Design the removable stern section of a small submersible's dry hull. Datum: the hull tube's aft end, z aft.

- Tube: 140 outside, sealing bore 133 from z -30 to 0, with a 20 degree lead-in.
- Lock ring in the tube, z -30 to -25: three keyholes on radius 60.6, locking by a 12 degree twist that ends at 90, 210 and 330 degrees. Each takes a shoulder screw (shoulder 4 x 6, thread M3 x 7) that stands forward from your part.
- Bulkhead: lip 120.4 from z 75 to 82, with a 115 x 3 O-ring in a groove of 115.7; flange 122 from z 83 to 91. It has tapped M3 holes, radial, at z 85.5 and at 60, 120 and 270 degrees.
- Tail fairing: 129 across at z 91.
- An equipment rack 108 across must pass through. The leak probe near its fore end reaches out to radius 64; it is fitted after your part, and comes off before it.

Loads: 0.8 bar from outside, or 0.2 bar from inside, which pulls 280 N on the lock. Fresh water. Five a year.

The part seals at both ends and must slide off over the rack, so I turn it from hollow PVC bar, which gives round seats.

The spigot is 132.8 across in the 133 bore. Its groove, 128.2 across and 4 wide, holds a 3 mm O-ring in a 2.4 gap, a 20% squeeze. At the other end a 120.5 seat squeezes the bulkhead's ring equally.

The neck is bored to 110, which clears the rack by 1 mm all round and leaves an 11.4 wall in the spigot. That wall takes three holes, 6 across and 9 deep, for bonded brass thread inserts; each carries 280 / 3 = 93 N. They end 5 mm before the O-ring groove. Behind the neck the bore opens to 117.

The outside tapers from 140 to 129, flush with both neighbours. Three countersunk holes take the bulkhead's screws on the wet side of its seal, so they need no sealing.

The part in FreeCAD (millimetres):

```python
"""Stern cone. Three screws hold it on the bulkhead; it slides off over the rack and lays the servos bare.

z runs aft from the cone's fore face, which lies 24.3 forward of the tube's aft end.
Names in _X are stations along the boat, where the tube ends at 426.
"""

from math import cos, radians, sin
import FreeCAD as App
import Part
from FreeCAD import Vector

HULL_D = 140
HULL_SEAT = 133
HULL_PLAY = 0.2
JOINT_X = 426
TAIL_X = 517
CONE_END_D = 129
CONE_BORE, CONE_ROOM, CONE_NECK = 110, 117, 28
HULL_GROOVE_D = 128.2
HULL_GROOVE = (14, 4)
LOCK_X = 396
LOCK_PLAY = 0.3
LOCK_R = 60.6
LOCK_ANGLES = (90, 210, 330)
LOCK_SCREW = dict(head=(7, 3), shoulder=(4, 6), thread=(3, 7))  # shoulder screw
LOCK_INSERT = (6, 9)
BULKHEAD_X = 507
BULKHEAD_D = 122
BULKHEAD_LIP, BULKHEAD_LIP_D, BULKHEAD_STEP = 6, 120.4, 2  # the lip on its dry side carries its O-ring
CONE_SCREW_X, CONE_SCREW_ANGLES = 511.5, (60, 120, 270)  # on the wet side of that O-ring
GLUE = 0.1


def polar(r, angle):
    return r * cos(radians(angle)), r * sin(radians(angle))


CONE_X = LOCK_X - LOCK_PLAY + LOCK_SCREW["shoulder"][1]


def drilled(d, places, depth):
    """Holes from each place, a point and the direction out of the material."""
    return [Part.makeCylinder(d / 2, depth, point, -out) for point, out in places]


def countersunk(d, places, depth):
    """Clearance holes for ISO 10642 heads, from each place into the material."""
    holes = drilled(d * 1.1, places, depth)
    for point, out in places:
        holes.append(Part.makeCone(d * 1.12, d / 2, d * 0.62, point, -out))
        holes.append(Part.makeCylinder(d * 1.12, d, point, out))
    return holes


def half_section(points):
    """The face of a turned piece from its (diameter, z) corners."""
    corners = [Vector(d / 2, 0, z) for d, z in points]
    return Part.Face(Part.makePolygon(corners + corners[:1]))


def radial(angle, r, z):
    """A place on a round piece, looking outward."""
    return Vector(*polar(r, angle), z), Vector(*polar(1, angle), 0)


def cone_screw(angle):
    r = (CONE_END_D + (HULL_D - CONE_END_D) * (TAIL_X - CONE_SCREW_X) / (TAIL_X - JOINT_X)) / 2
    return radial(angle, r, CONE_SCREW_X - CONE_X)


spigot, (groove, width), mouth, sealed = HULL_SEAT - HULL_PLAY, HULL_GROOVE, BULKHEAD_D + GLUE, BULKHEAD_LIP_D + GLUE
shoulder, face, length = JOINT_X - CONE_X, BULKHEAD_X - CONE_X, TAIL_X - CONE_X
cone = half_section([
    (CONE_BORE + 1, 0), (spigot - 1.5, 0), (spigot, 2), (spigot, groove), (HULL_GROOVE_D, groove), (HULL_GROOVE_D, groove + width), (spigot, groove + width),
    (spigot, shoulder), (HULL_D - 0.8, shoulder), (HULL_D, shoulder + 0.4), (CONE_END_D, length), (mouth + 1, length), (mouth, length - 0.5),
    (mouth, face + BULKHEAD_STEP - 0.2), (sealed, face - 0.4), (sealed, face - BULKHEAD_LIP), (CONE_ROOM, face - BULKHEAD_LIP),
    (CONE_ROOM, CONE_NECK + 4), (CONE_BORE, CONE_NECK), (CONE_BORE, 0.5)]).revolve(Vector(0, 0, 0), Vector(0, 0, 1), 360)
holes = drilled(LOCK_INSERT[0], [(Vector(*polar(LOCK_R, a), 0), Vector(0, 0, -1)) for a in LOCK_ANGLES], LOCK_INSERT[1])
holes += countersunk(3, [cone_screw(a) for a in CONE_SCREW_ANGLES], 6)
for hole in holes:
    cone = cone.cut(hole)

result = cone
Part.show(result)
```
